When the battery of a prosthetic hand fails, the wearer pushes this part through the glove to free the grip. It works across the palm. Depths are measured inward from the outer face of the plate on the pushing side.

- Near plate: 0 to 5 mm, 7 mm hole. Far plate: 28 to 33 mm, 3.1 mm hole.
- Pawl between them: 15.7 to 18.7 mm, with a 7.5 mm eye. At rest the eye's centre is 2.07 mm off the holes' axis. It must move at least 1.5 mm toward the axis to let go.
- The pawl resists sideways with 34 N at first and 57 N when lifted.
- Push: 45 N at most. The grip must then stay free, until a push from the far side sets it again.
- At rest it must not touch the pawl, and it must not fall out.
- Outside the near plate there are 11 mm up to the skin.

The hand is lightly greased inside. Yearly number: 150.

A stepped pin turns a push into a sideways lift. The neck, 2.96 mm thick, passes the off-centre eye with 0.2 mm to spare. Behind it a cone widens over 4.7 mm to the 6.96 mm body. Once the body is in the eye, the eye's centre has moved 1.8 mm, and 1.5 mm are needed. The body is cylindrical, so the pawl can't push the pin back.

The cone rises at 23°. With friction of 0.1 at cone and hole, the push is 57 x (tan 29° + 0.1) = 37 N.

The 9 mm head stands 6 mm off the near plate and ends the stroke there. A clip in a groove, against the plate's inner face, keeps the pin from falling out. Pushed home, the tip stands 4 mm out of the far plate, where a finger can push it back.

All steps are round, so it is turned. It is hardened to 50 HRC, and neck, cone and body are ground because the pawl slides on cone and body, and neck and body slide in the plates' holes.

CAD program (CadQuery, mm):

```python
"""Release pin. Its head stands free under the heel of the hand. Pushed home with about 37 N, it frees the grip and stays so; a push on its tip, from the thumb's side, sets the pawl again.

z is 0 at a depth of 17.5 mm from the near plate's outer face and points to the head, against the y of the sizes below."""

import cadquery as cq

PLATE = 5
BELT_SIDE, GEAR_SIDE = 10.5, -12.5  # y of the plates' inner faces
PLAY = 0.04
RELEASE_GROOVE, RELEASE_GROOVE_WIDE = 4, 0.75  # DIN 6799 4
PAWL_Y = -0.3
PAWL_THICK = 3
RELEASE_D, RELEASE_NECK, RELEASE_HEAD, RELEASE_CONE, RELEASE_STROKE = 7, 3, (9, 1.5), 4.7, 6

CONE_FROM, HEAD_FROM = PAWL_THICK / 2 - PAWL_Y, PLATE - GEAR_SIDE + RELEASE_STROKE
start = 2 - BELT_SIDE - PLATE
end = HEAD_FROM + RELEASE_HEAD[1]
neck_r = (RELEASE_NECK - PLAY) / 2
pin_r = (RELEASE_D - PLAY) / 2
groove_r = RELEASE_GROOVE / 2
head_r = RELEASE_HEAD[0] / 2
edge = 0.3

# Outer corners are chamfered, but for those of a cone or a clip's groove.
outside = [
    (0, start),
    (neck_r - edge, start),
    (neck_r, start + edge),
    (neck_r, CONE_FROM),
    (pin_r, CONE_FROM + RELEASE_CONE),
    (pin_r, -GEAR_SIDE - RELEASE_GROOVE_WIDE),
    (groove_r, -GEAR_SIDE - RELEASE_GROOVE_WIDE),
    (groove_r, -GEAR_SIDE),
    (pin_r, -GEAR_SIDE),
    (pin_r, HEAD_FROM),
    (head_r - edge, HEAD_FROM),
    (head_r, HEAD_FROM + edge),
    (head_r, end - edge),
    (head_r - edge, end),
    (0, end),
]

result = cq.Workplane("XZ").polyline(outside).close().revolve(360, (0, 0), (0, 1))
```
